On each upright of an outdoor walker, a sliding aluminium tube of 53.98 mm diameter and 1.3 mm wall has a lengthwise slot 7.6 mm wide, with its ends 105.5 and 313.8 mm above the tube's lower edge. The 7 mm head of a screw travels in the slot and reaches 27.8 mm from the tube's axis; this part must cover the slot, let the screw in from outside 209 mm above the edge, and make the tube carry twist again, up to the 120 N·m at which a clamp below slips. A boss in the same line ends 62 mm above the edge, the tube itself ends at 330 mm, and 100 covers are needed a year.

A slotted tube is an open section and gives way in twist, so the cover has to pass shear from one edge of the slot to the other. I weld it on all round, which suggests 6061-T6, milled from bar.

In the closed tube, 120 N·m makes a shear flow of 120,000 / (2 × 2,180 mm²) = 27.5 N/mm. The 1.6 mm roof then sees 17 MPa away from the screw's hole.

The underside is hollowed to the tube's radius. The pocket is as wide as the slot and reaches 28.4 mm from the axis, 0.6 mm above the screw's head. A width of 13 mm leaves 2.7 mm walls to weld along, and a length of 215.75 mm overlaps the slot by 3.7 mm at each end. One 7.6 mm hole through the roof admits the screw.

CAD program (build123d, mm):

```python
"""Key cover. Bridges the sleeve's slot, which would else let the upright twist; the key screw goes in through its hole.

The sleeve is the sliding tube. The origin lies on its axis at the slot's middle, 209.6 above its lower edge; +x points up the tube, +z outward through the cover.
"""

from build123d import *

HEIGHT_TRAVEL = 100
KEY_Z, KEY_SLOT, KEY_COVER = 887, 7.6, (13, 28.4, 30)  # the cover: width, and radii of its floor and back
SLEEVE_LOW_Z = 678
SLEEVE_D = 53.975
DOWN = (0, 0, -1)


def chamfered(points):
    """Corners given as (r, z) or (r, z, chamfer), as plain points."""
    out = []
    for before, point, after in zip(points[-1:] + points[:-1], points, points[1:] + points[:1]):
        at = Vector(point[:2])
        out += [at + (Vector(p[:2]) - at).normalized() * point[2] for p in (before, after)] if point[2:] else [at]
    return [(round(p.X, 4), round(p.Y, 4)) for p in out]


def section(points):
    """Half the section of a round piece."""
    return Plane.XZ * Face(Wire.make_polygon(chamfered(points)))


def hole(at, along, d, depth, **more):
    """A through hole unless blind=True; more: tap, pitch, ream, countersink."""
    return dict(at=tuple(at), along=tuple(along), d=d, depth=depth, **more)


def drilled_depth(h):
    """How deep the drill's full diameter goes in a blind hole."""
    return h["depth"] + (2 * h["pitch"] if "tap" in h else 0.8 if "ream" in h else 0)


def cutters(holes):
    """What a list of holes takes away."""
    out = []
    for h in holes:
        r, core, sunk = h.get("tap", h.get("ream", h["d"])) / 2, h["d"] / 2, h.get("countersink", 0) / 2
        points = [(0, 0), (sunk, 0), (r, sunk - r)] if sunk else [(0, 0), (r, 0)]
        points += [(r, h["depth"])]
        if h.get("blind"):
            end = drilled_depth(h)
            points += [(core, h["depth"]), (core, end)] * (core < r) + [(0, end + 0.6 * core)]
        else:
            points += [(0, h["depth"])]
        out.append(Plane(h["at"], z_dir=h["along"]) * Solid.revolve(section(points), 360, Axis.Z))
    return out


KEY_RUN = [(KEY_Z - SLEEVE_LOW_Z + x, 0) for x in (0.25 - HEIGHT_TRAVEL, HEIGHT_TRAVEL + 1)]
KEY_MIDDLE = (KEY_RUN[0][0] + KEY_RUN[1][0]) / 2
KEY_COVER_L = KEY_RUN[1][0] - KEY_RUN[0][0] + KEY_COVER[0] + 2
KEY_COVER_HOLES = [hole((KEY_Z - SLEEVE_LOW_Z - KEY_MIDDLE, 0, KEY_COVER[2]), DOWN, KEY_SLOT, 2)]

width, floor, back = KEY_COVER
with BuildPart() as cover:
    with BuildSketch(Plane.XY.offset(back)):
        RectangleRounded(KEY_COVER_L, width, 3)
    extrude(amount=-back / 2)
    Cylinder(SLEEVE_D / 2, 2 * KEY_COVER_L, rotation=(0, 90, 0), mode=Mode.SUBTRACT)
    with BuildSketch():
        SlotCenterToCenter(KEY_RUN[1][0] - KEY_RUN[0][0], KEY_SLOT)
    extrude(amount=floor, mode=Mode.SUBTRACT)
    add(cutters(KEY_COVER_HOLES), mode=Mode.SUBTRACT)

result = cover.part
```
